Four fingers pull this lower handle toward the upper one to shut a locking clamp. Taking (x, z) in mm from a point on the clamp's screw axis, x rearward, it straddles a 7.9 mm thick jaw heel on a 6.5 mm rivet at (-4, -30); the heel is rounded to 6 mm about that rivet and turns in the handle. A link with a 9.6 mm wide boss turns on a 6 mm rivet at (23, -17.8). Between these two rivets runs a thrust of 9.8 kN. When the link has swung 63° open, its toe, 13.3 mm from its rivet, must land on the handle and stop. A release lever, 9 mm wide with a round underside, is pinned at (41, -19.5) on 3 mm and rests inside at z -26; its end at x 122.7 must stay free for a finger. Volume is 50,000 a year, for damp and dusty use.

The pieces that it carries all lie between two walls, so it is a channel open toward the upper handle, pressed from 2 mm C45 sheet. The link's rivet presses on the walls with 9.8 kN / (2 × 2 × 6 mm) = 408 MPa, so the sheet is hardened. Nickel plating protects it from damp.

Inside, the channel is 10 mm wide for the boss and the lever. Just behind the jaw's rivet it steps in to 8.3 mm, to fit the heel closely. The floor is cut away ahead of x 5, where the heel turns.

The floor lies at z -26 under the lever's rear and drops toward the front. At x 19 it is about 13 mm below the link's rivet, where the toe lands. The handle ends at x 102, which leaves 20 mm of lever for the finger. Sunk side panels with raised pips give grip.

The model, in FreeCAD:

```python
"""Moving handle."""

import math

import FreeCAD as App
import Part
from FreeCAD import Vector

HANDLE_PIVOT = (-4, -30)
TOGGLE_PIVOT = (23, -17.8)
LEVER_PIVOT = (41, -19.5)
RIVET_D, TOGGLE_RIVET_D, LEVER_PIN_D = 6.5, 6, 3  # shanks
SEAT_PLAY, RUN_PLAY = 0.1, 0.2  # of a rivet in the walls, and in the piece that turns on it
MOVING_JAW_T = 7.9  # the jaw's heel, which turns between this handle's walls
MOVING_SHEET = 2
FORK = MOVING_JAW_T / 2 + RUN_PLAY + MOVING_SHEET
TUBE_R = 8
HANDLE_W, HANDLE_BACK, HANDLE_END, STEP = 7, -28, 102.3, (2, 5)
MOVING_RUNS = [[(-12, FORK, -44, 4.5), (STEP[0], FORK, -37.3, 4.5)],
               [(STEP[0], FORK, -37.3, 4.5), (STEP[1], HANDLE_W, -36.7, 4.5)],
               [(x, HANDLE_W, back, curve) for x, back, curve in
                ((STEP[1], -36.7, 4.5), (20, -32.7, 5), (35, -30, 5.7), (50, -28.9, 6), (65, -28.4, 6), (80, HANDLE_BACK, 6))],
               [(x, HANDLE_W, HANDLE_BACK, 6) for x in (80, 104)]]
MOVING_RIM = -8
MOVING_SIDE = [(-10.6, -37.7, 6.3), (STEP[1], -34.8, 0), (STEP[1], -40, 0), (HANDLE_END, -40, 0), (HANDLE_END, -26.3, 1), (98, -22.8, 8),
               (51, -17.6, 70), (26.5, -10.8, 22), (-10.6, -25.5, 6.3)]
PANEL_DEPTH, PIP_PITCH, PIP_R, PIP_HALF_L, PIP_H = 0.4, 5.5, 1.4, 2.1, 0.35
MOVING_PANEL = [(41.5, -31, 0), (100, -31, 0), (100, -25.8, 0), (46, -20.2, 8)]
MOVING_PIPS = [(50.5 + i * PIP_PITCH, -25 - i * 0.3) for i in range(9)]


def outline(corners):
    points = [Vector(x, -2 * TUBE_R, z) for x, _, z in [(x, 0, z) for x, z, _ in corners]]
    bends = []
    for i, (_, _, radius) in enumerate(corners):
        corner = points[i]
        before = (points[i - 1] - corner).normalize()
        after = (points[(i + 1) % len(points)] - corner).normalize()
        half_angle = before.getAngle(after) / 2
        setback = radius / math.tan(half_angle)
        middle = corner + (before + after).normalize() * (radius / math.sin(half_angle) - radius)
        bends.append((corner + before * setback, middle, corner + after * setback))
    edges = []
    for i, (start, middle, end) in enumerate(bends):
        edges.append(Part.makeLine(bends[i - 1][2], start))
        if corners[i][2]:
            edges.append(Part.Arc(start, middle, end).toShape())
    return Part.Face(Part.Wire(edges))


def side_prism(corners):
    """A side outline, drawn out through the whole width."""
    return outline(corners).extrude(Vector(0, 4 * TUBE_R, 0))


def cross_holes(places, diameter):
    """Pins along y, to cut holes through the part."""
    return [
        Part.makeCylinder(diameter / 2, 4 * TUBE_R, Vector(x, -2 * TUBE_R, z), Vector(0, 1, 0))
        for x, z in places
    ]


def channel_body(runs, rim, inset=0):
    """A channel as a solid block, from its curved back to the level rim; with inset, the room inside it."""
    blocks = []
    for run in runs:
        sections = []
        for x, half, back, curve in run:
            half, shoulder = half - inset, back + curve
            ellipse = Part.Ellipse(
                Vector(x, half, shoulder),
                Vector(x, 0, shoulder + curve - inset),
                Vector(x, 0, shoulder),
            )
            left, right = Vector(x, -half, shoulder), Vector(x, half, shoulder)
            top_right, top_left = Vector(x, half, rim), Vector(x, -half, rim)
            sections.append(Part.Wire([
                ellipse.toShape(math.pi, 2 * math.pi),
                Part.makeLine(right, top_right),
                Part.makeLine(top_right, top_left),
                Part.makeLine(top_left, left),
            ]))
        blocks.append(Part.makeLoft(sections, True, False, False, 8))
    return blocks[0].multiFuse(blocks[1:])


def grip_panel(runs, rim, corners, pips):
    """The skin that the die sinks, less the pips on both sides."""
    floor = channel_body(runs, rim, PANEL_DEPTH)
    profile = Part.Wire([
        Part.Ellipse(Vector(0, 0, 0), PIP_HALF_L, PIP_R).toShape(0, math.pi),
        Part.makeLine(Vector(-PIP_HALF_L, 0, 0), Vector(PIP_HALF_L, 0, 0)),
    ])
    pip = Part.Face(profile).revolve(Vector(0, 0, 0), Vector(1, 0, 0), 360)
    panel = side_prism(corners).cut(floor)
    for x, z in pips:
        line = Part.makeLine(Vector(x, -2 * TUBE_R, z), Vector(x, 2 * TUBE_R, z))
        for hit in line.common(floor).Vertexes:
            point = hit.Point
            face = min(floor.Faces, key=lambda f: f.distToShape(hit)[0])
            normal = face.normalAt(*face.Surface.parameter(point))
            along = (Vector(1, 0, 0) - normal * normal.x).normalize()
            seated = pip.copy()
            seated.Placement = App.Placement(
                point - normal * (PIP_R - PIP_H),
                App.Rotation(along, normal.cross(along), normal, "ZXY"),
            )
            panel = panel.cut(seated)
    return panel


def moving_handle_form():
    return channel_body(MOVING_RUNS, MOVING_RIM).cut(
        grip_panel(MOVING_RUNS, MOVING_RIM, MOVING_PANEL, MOVING_PIPS)
    )


handle = (
    moving_handle_form()
    .cut(channel_body(MOVING_RUNS, MOVING_RIM, MOVING_SHEET))
    .common(side_prism(MOVING_SIDE))
)
# the floor is cut back for the jaw's heel
heel_room = Part.makeBox(
    20, 2 * (FORK - MOVING_SHEET), 40,
    Vector(STEP[1] - 20, -(FORK - MOVING_SHEET), HANDLE_BACK - 20),
)
handle = (
    handle.cut(heel_room)
    .cut(cross_holes([HANDLE_PIVOT], RIVET_D + SEAT_PLAY))
    .cut(cross_holes([TOGGLE_PIVOT], TOGGLE_RIVET_D + SEAT_PLAY))
    .cut(cross_holes([LEVER_PIVOT], LEVER_PIN_D + SEAT_PLAY))
)

result = handle.removeSplitter()
Part.show(result)
```
